Below the 25 mm drain of a drone's HDPE spray tank, a bowl must feed two pumps and hold a filter. Take the pumps' axis as z 0, on the drain's centre line. The tank's underside is at z 41 there and rises 1.5° toward each pump. The pumps seat at y ±40, each with a 16 mm inlet spigot at z 0, a 19 × 2 mm O-ring in its face round the spigot, and two 4.2 mm self-tapping screws at z ±30. Each draws up to 8 L/min. The filter is a 34 mm basket on a plug that is turned in by hand from below; it has a 48 mm thread of 3 mm pitch and seals with a 48 × 2 mm O-ring at z -54. An M10 level switch, facing x, must stop the pumps before air reaches their inlets. The liquid is farm chemicals, and nothing may drip. Need: 30,000 a year.

Every joint here is a possible leak, so one moulding does the whole job. It is HDPE, like the tank, because then the two can be welded; a wide collar at the top follows the tank's underside for this. The collar is moulded 2 mm higher than that underside, for about 1 mm of melt on each side. Ending flush with the tank, it would have no stock to melt: the weld would draw the sump up by those 2 mm, and the filter's rim, only 0.5 mm below the tank, would strike it 1.5 mm before the plug is home. Stops in the welding jig leave the pumps' axis 41 mm below the tank. A 34.4 mm cutter, run in from below as far as the tank's underside, then clears the weld's bead from the collar's mouth.

The bowl is 50 mm outside with a 44 mm bore, which leaves 5 mm of flow space round the basket and a 3 mm wall. Below, it widens to take the plug's thread and a seat for the O-ring. The thread is moulded on a core that unscrews.

Two pads on opposite sides carry the pumps. Their screw holes end blind, 15 mm deep, so no liquid can follow a screw. Two splits in the mould form the pads.

The level switch sits at z 22. The inlets reach up to z 8, so 14 mm of liquid still covers them when it acts. Its M10 port is the only thread that is tapped.

Those 14 mm hold only some 19 mL, though, and at 8 L/min each the pumps draw that in 0.07 s, too soon to rely on the switch alone. The designer of the pumps' control is therefore asked to slow them to 1 L/min each once the tank's load cells read 1 L left, and to stop them within 0.5 s of the switch's signal; the 19 mL then lasts almost 0.6 s. At full flow the last litre would take almost 4 s, which gives the load cells time to settle.

The model, in CadQuery:

```python
"""Sump. Welded under the tank's drain; it carries both pumps on moulded pads, whose screws end in blind bosses."""

import math
import cadquery as cq

SUMP_Y = 40
WELL_Z = 366
WELL_SLOPE, WELL_R = 1.5, 7
SUMP_AT = (132, 0, 325)
SUMP_D, SUMP_BORE, SUMP_STEP, SUMP_MOUTH = 50, 44, -36, -54
PLUG_THREAD = 48
PLUG_RING = (48, 2)
BASKET_D = 34
LEVEL_X = 31
LEVEL_Z = 22
LEVEL_THREAD = (10, 14)
PUMP_EARS = [(0, -30), (0, 30)]
INLET_D = 16
FACE_GROOVE = 1.5
WELD_STOCK = 2  # the collar's extra height; the weld melts about 1 from it and 1 from the tank

SUMP_TOP = WELL_Z - SUMP_AT[2]


def cone(spot, d, y0, y1, draft):
    """A round boss or hole at (x, z), from y0 to y1, narrowing by the draft as it goes."""
    length = abs(y1 - y0)
    end = d / 2 - length * math.tan(math.radians(draft))
    solid = cq.Solid.makeCone(d / 2, end, length, cq.Vector(spot[0], y0, spot[1]), cq.Vector(0, y1 - y0, 0))
    return cq.Workplane(obj=solid)


def turned(profile):
    """A profile of (radius, z) corners, revolved about the z axis."""
    return cq.Workplane("XZ").polyline(profile).close().revolve(360, (0, 0), (0, 1))


def sump_core():
    """The bowl's room: a seat for the strainer's O-ring, its thread, and a mouth for its basket."""
    thread, seat, bore, ring_z = PLUG_THREAD / 2, PLUG_RING[0] / 2 + 1.4 * PLUG_RING[1], SUMP_BORE / 2, SUMP_MOUTH + FACE_GROOVE
    return turned([(0, SUMP_MOUTH), (seat, SUMP_MOUTH), (seat, ring_z), (thread, ring_z), (thread, SUMP_STEP - 2), (bore + 0.4, SUMP_STEP), (bore - 0.4, SUMP_TOP - 3),
                   (BASKET_D / 2 + 1, SUMP_TOP - 3), (BASKET_D / 2 + 0.2, SUMP_TOP - 2), (BASKET_D / 2 + 0.2, SUMP_TOP + WELD_STOCK + 2), (0, SUMP_TOP + WELD_STOCK + 2)])


def well_floor():
    """The room above the well's floor, which falls from both sides to a rounded valley along x."""
    slope, floor = math.radians(WELL_SLOPE), SUMP_TOP + WELD_STOCK
    y, edge = WELL_R * math.sin(slope), SUMP_Y
    z = floor + y * math.tan(slope)
    edge_z = floor + edge * math.tan(slope)
    return (
        cq.Workplane("YZ")
        .moveTo(-edge, edge_z)
        .lineTo(-y, z)
        .threePointArc((0, floor + WELL_R / math.cos(slope) - WELL_R), (y, z))
        .lineTo(edge, edge_z)
        .lineTo(edge, floor + 10)
        .lineTo(-edge, floor + 10)
        .close()
        .extrude(SUMP_Y, both=True)
    )


r, collar = SUMP_D / 2, PLUG_THREAD / 2 + 4
sump = turned([(0, SUMP_MOUTH), (collar + 0.6, SUMP_MOUTH), (collar + 0.6, SUMP_MOUTH + 2.5), (collar - 0.6, SUMP_MOUTH + 4), (collar - 0.6, SUMP_STEP - 2), (r, SUMP_STEP + 1),
               (r, SUMP_TOP - 5), (r + 3, SUMP_TOP - 2), (r + 3, SUMP_TOP + WELD_STOCK + 2), (0, SUMP_TOP + WELD_STOCK + 2)])
sump = sump.union(cq.Workplane("YZ").center(0, LEVEL_Z).circle(17 / 2).extrude(LEVEL_X))

# one pump's pad: the inlet's boss, the ears' bosses and the rib that joins them
pads = cone((0, 0), 27, 0, SUMP_Y, 1)
for ear in PUMP_EARS:
    pads = pads.union(cone(ear, 11, 0, SUMP_Y, 1))
pads = pads.union(cq.Workplane("ZX").rect(PUMP_EARS[1][1] - PUMP_EARS[0][1], 3).extrude(SUMP_Y - 2, taper=0.7))
sump = sump.union(pads).union(pads.mirror("XZ"))

holes = [cone((0, 0), INLET_D + 0.5, SUMP_Y, 18, 0.6)]
holes += [cone(ear, 3.4, SUMP_Y, SUMP_Y - 15, 0.6) for ear in PUMP_EARS]
for hole in holes:
    sump = sump.cut(hole).cut(hole.mirror("XZ"))

sump = sump.cut(sump_core()).cut(well_floor())

# the level sensor's thread opens into the bowl
level_d, level_depth = LEVEL_THREAD
sump = sump.cut(cq.Workplane("YZ", origin=(LEVEL_X, 0, LEVEL_Z)).circle(level_d / 2).extrude(-level_depth))

result = sump
```
